- Fixed half of a folding arm's hinge on a drone.
- Datum: on the arm's axis, level with the hinge pin; x outward, in mm.
- Chassis: a pocket 27.4 wide, from x −41.5 to its mouth at −15, under a 2 mm roof whose underside is 13 above the axis. The pocket is 25 high. M3 screws pass the roof at (−33, ±10) and (−27, 0). A cover closes the pocket from below; its M2.5 screw enters the part at x −25, 8 off the axis away from the fold.
- Hinge pin: 4 mm, 12 off the axis towards the fold, tilted 4° about the arm. The arm folds back 110° and must stop there.
- The arm's knuckle with its washers is 16 high. Beyond it the arm's nesting half has a 12 mm radius.
- A lock sleeve slides over both halves, then turns 90°: bore 31.4, with three lugs 2.3 wide, 76° long and 29.1 across, on a right-hand lead of 6.5. Its 12° cone closes at x 36 to 40.
- Leads of 4, 1.6 and 1.2 mm pass with their plugs.
- Rotor: 42 N up at x 308.
- Outdoors. 100 a year.

Three jobs meet here: a root in the chassis, a hinge, and half of a locked joint. One piece of 6061 bar, turned and then milled, does them all without a joint between.

A tongue 27 mm wide and 25 mm high fills the chassis pocket. The rotor's 42 N tips it about the pocket's mouth, 323 mm away. Shared by lever, that puts about 310 N on each of the two inner screws, which M3 bears easily.

Beyond the pin the stub becomes a half shell, open towards the fold, 28.6 mm across. It is 2.3 mm thick at the back and 1.4 mm at the flats above and below. The arm nests in it, so the rotor's lift passes from arm to shell directly. Three ridges on its back, 2.5 mm wide and 80° long, take the sleeve's lugs. A short fourth ridge keeps the sleeve from turning before it is fully on. The end tapers at 12° for the cone.

A 16 mm bore passes the leads and plugs, and a block behind the pin stops the arm at 110°. The middle chassis screw's hole breaks into this bore 5 mm down, so an M3 × 8 like the other two would stand 1 mm into the leads' way. That place takes an M3 × 6, which ends 1 mm short of the bore. Its share of the load is about 205 N, which its 4 mm of thread bear easily. The hole's edge in the bore has a 0.3 mm chamfer, so that it can't cut the leads.

The model, in CadQuery:

```python
"""Front left stub, drawn upside down: from the brief's datum, Z runs down along the hinge pin, 4 degrees off plumb, and Y toward the fold."""

import math
import cadquery as cq

KEEL_Z = 268
KEEL_TOP = 295
KEEL_SKIN = 2
ARM_Z, ARM_ROLL, FOLD_MOST = 280, -4, 110
HORN_END = -15
TONGUE_END = -38
TONGUE_HALF = 13.5
STUB_SCREWS, STUB_UNDER = [(-33, -10), (-27, 0), (-33, 10)], (-25, 8)
PIN_OFFSET = 12
PIN_HOLE = 4.03
CHEEK_HALF = 8
CHEEK_RUN_OUT = 11.5
STUB_R, SHELL_START, SHELL_R, SHELL_END, SHELL_EDGE, SHELL_FLAT = 14.3, 5.5, 12, 40, 4, 13.4
STUB_BORE = 16
FIRST_RIDGE, THREAD_LEAD, RIDGE_R, RIDGE_WIDE, RIDGE_ARC, BLOCK_ARC, LOCK_MARKS, LOCK_MARK_X = 14.5, 6.5, 15.4, 2.5, 80, 12, (-2.2, 2.2), (4.5, 8.5)
RIDGES = [FIRST_RIDGE + k * THREAD_LEAD for k in range(3)]
CONE_START, CONE_ANGLE = 36, 12  # the sleeve wedges shell and arm together here
TICK = 0.8
PITCHES = {2.5: 0.45, 3: 0.5}

# The chassis is level; the hinge's frame is upside down and rolled
TURN = math.radians(180 + ARM_ROLL)
LEVEL = cq.Plane(origin=(0, 0, 0), xDir=(1, 0, 0), normal=(0, -math.sin(TURN), math.cos(TURN)))
ACROSS = cq.Plane(origin=(0, 0, 0), xDir=(0, math.cos(TURN), math.sin(TURN)), normal=(1, 0, 0))


def polar(r, degrees, about=(0, 0)):
    return (about[0] + r * math.cos(math.radians(degrees)), about[1] + r * math.sin(math.radians(degrees)))


def oblong(x, wide, high, r, y=0):
    """A rounded rectangle across the stub, as a wire."""
    w, h, dip = wide / 2, high / 2, r * (1 - math.sqrt(0.5))
    return (
        cq.Workplane(ACROSS)
        .workplane(offset=x)
        .center(0, y)
        .moveTo(-w, r - h)
        .threePointArc((dip - w, dip - h), (r - w, -h))
        .lineTo(w - r, -h)
        .threePointArc((w - dip, dip - h), (w, r - h))
        .lineTo(w, h - r)
        .threePointArc((w - dip, h - dip), (w - r, h))
        .lineTo(r - w, h)
        .threePointArc((dip - w, h - dip), (-w, h - r))
        .close()
        .val()
    )


def tapped(d, points, top, depth, way=-1):
    """Blind metric threads from the face at that height, with the tap drill's run-out below them."""
    face = cq.Workplane(LEVEL).workplane(offset=top).pushPoints(points)
    thread_hole = face.circle(d / 2).extrude(way * depth)
    drill = (
        cq.Workplane(LEVEL)
        .workplane(offset=top)
        .pushPoints(points)
        .circle((d - PITCHES[d]) / 2)
        .extrude(way * (depth + 2 * PITCHES[d]))
    )
    return thread_hole.union(drill)


def thread(r0, r1, height, wide, middle, arc):
    """A stretch of a right-hand square thread along X, by the height, azimuth and width in degrees of its middle."""
    rise = THREAD_LEAD * arc / 360
    helix = cq.Workplane(obj=cq.Wire.makeHelix(THREAD_LEAD, rise, r0))
    ridge = cq.Workplane("XZ").center((r0 + r1) / 2, 0).rect(r1 - r0, wide).sweep(helix, isFrenet=True)
    place = cq.Location(cq.Plane.named("YZ")) * cq.Location((0, 0, height - rise / 2), (0, 0, 1), middle - arc / 2)
    return cq.Workplane(obj=ridge.val().moved(place))


def cone_r(x):
    return STUB_R - (x - CONE_START) * math.tan(math.radians(CONE_ANGLE))


def make_front_left_stub():
    """The fixed half of a hinge, in the hinge's frame: a tongue in the chassis pocket, two lugs, and a threaded shell in which the arm nests."""
    pin, wall, waist = (0, PIN_OFFSET), -SHELL_START, KEEL_TOP - 15 - ARM_Z
    back = polar(STUB_R - PIN_OFFSET, FOLD_MOST + 90, pin)
    foot = polar((wall - back[0]) / math.cos(math.radians(FOLD_MOST)), FOLD_MOST, back)
    tip = polar(11.5, FOLD_MOST, back)
    block = (RIDGE_ARC - BLOCK_ARC) / 2

    part = (
        cq.Workplane("XY")
        .polyline([
            (HORN_END, 0),
            (HORN_END, STUB_R - 2.5),
            (HORN_END + 2.5, STUB_R),
            (CONE_START, STUB_R),
            (SHELL_END, cone_r(SHELL_END)),
            (SHELL_END, 0),
        ])
        .close()
        .revolve(360, (0, 0, 0), (1, 0, 0))
    )
    horn = cq.Solid.makeLoft([
        oblong(HORN_END, 31.4, 28.6, 5.5, waist),
        oblong(HORN_END + 2, 30.6, 28.2, 8, waist / 2),
        oblong(HORN_END + 6, 27.6, 27.6, 13.5),
    ])
    part = part.union(cq.Workplane(obj=horn))

    for x in RIDGES:
        part = part.union(thread(STUB_R - 1, RIDGE_R, x, RIDGE_WIDE, 180, RIDGE_ARC))
    # the sleeve can't turn before it is home; on the thread's line
    part = part.union(
        thread(STUB_R - 1, RIDGE_R, RIDGES[-1] + THREAD_LEAD * (1 + block / 360), RIDGE_WIDE, 180 + block, BLOCK_ARC)
    )

    lugs = (
        cq.Workplane("XY")
        .moveTo(SHELL_START, 1.5)
        .lineTo(SHELL_START, PIN_OFFSET)
        .threePointArc((0, PIN_OFFSET + SHELL_START), (-SHELL_START, PIN_OFFSET))
        .lineTo(-SHELL_START, 1.5)
        .close()
        .extrude(STUB_R, both=True)
    )
    part = part.union(lugs)

    opening = (
        cq.Workplane("XY")
        .moveTo((SHELL_START + 50) / 2, (SHELL_EDGE + 20) / 2)
        .rect(50 - SHELL_START, 20 - SHELL_EDGE)
        .extrude(20, both=True)
    )
    nest = (
        cq.Workplane("YZ", origin=(SHELL_START, 0, 0))
        .moveTo(0, -SHELL_R)
        .lineTo(20, -SHELL_R)
        .lineTo(20, SHELL_R)
        .lineTo(0, SHELL_R)
        .threePointArc((-SHELL_R, 0), (0, -SHELL_R))
        .close()
        .extrude(50 - SHELL_START)
    )
    part = part.cut(opening).cut(nest)

    cheek = [(PIN_OFFSET - SHELL_START, CHEEK_HALF), (15.2, CHEEK_HALF), (18, CHEEK_HALF + 1.4)]  # its lead-in presses the knuckle's shim down
    part = part.cut(
        cq.Workplane("YZ")
        .polyline(cheek + [(y, -half) for y, half in reversed(cheek)])
        .close()
        .extrude(SHELL_START, both=True)
    )

    # fold stop
    part = part.union(
        cq.Workplane("XY")
        .polyline([(wall, 11), foot, tip, (tip[0] - 2.5, tip[1]), (HORN_END, 18), (HORN_END, 11)])
        .close()
        .extrude(4, both=True)
    )

    for way in (1, -1):
        part = part.cut(
            cq.Workplane("XY", origin=(0, 0, way * SHELL_FLAT))
            .moveTo((7 + SHELL_END) / 2, 0)
            .rect(SHELL_END - 7, 20)
            .extrude(way * (16 - SHELL_FLAT))
        )

    # the cutter's run-out behind the cheeks
    part = part.cut(
        cq.Workplane("XZ", origin=(0, 16, 0))
        .pushPoints([((wall - 1) / 2, way * 6) for way in (1, -1)])
        .slot2D(1 - wall + 4, 4)
        .extrude(16 - CHEEK_RUN_OUT)
    )
    part = part.cut(
        cq.Workplane("XZ", origin=(0, 0.45 - STUB_R, 0))
        .pushPoints([(sum(LOCK_MARK_X) / 2, mark) for mark in LOCK_MARKS])
        .slot2D(LOCK_MARK_X[1] - LOCK_MARK_X[0] + TICK, TICK)
        .extrude(16 - STUB_R + 0.45)
    )

    tongue = (
        cq.Workplane(LEVEL)
        .workplane(offset=KEEL_Z - ARM_Z)
        .moveTo((TONGUE_END + HORN_END) / 2, 0)
        .rect(HORN_END - TONGUE_END, 2 * TONGUE_HALF)
        .extrude(KEEL_TOP - KEEL_SKIN - KEEL_Z)
    )
    part = part.union(tongue)

    part = part.cut(cq.Workplane("XY").moveTo(*pin).circle(PIN_HOLE / 2).extrude(16, both=True))
    part = part.cut(
        cq.Workplane("YZ", origin=(TONGUE_END, 0, 0)).circle(STUB_BORE / 2).extrude(SHELL_START - TONGUE_END)
    )
    part = part.cut(tapped(3, STUB_SCREWS, KEEL_TOP - KEEL_SKIN - ARM_Z, 7.5))
    # the middle hole, for an M3x6, opens into the bore: a chamfer there spares the leads
    mouth = LEVEL.toWorldCoords((*STUB_SCREWS[1], STUB_BORE / 2 - 0.5))
    part = part.cut(cq.Workplane(obj=cq.Solid.makeCone(2.3, 0, 2.3, mouth, LEVEL.zDir)))
    return part.cut(tapped(2.5, [STUB_UNDER], KEEL_Z - ARM_Z, 6.5, 1))


result = make_front_left_stub()
```
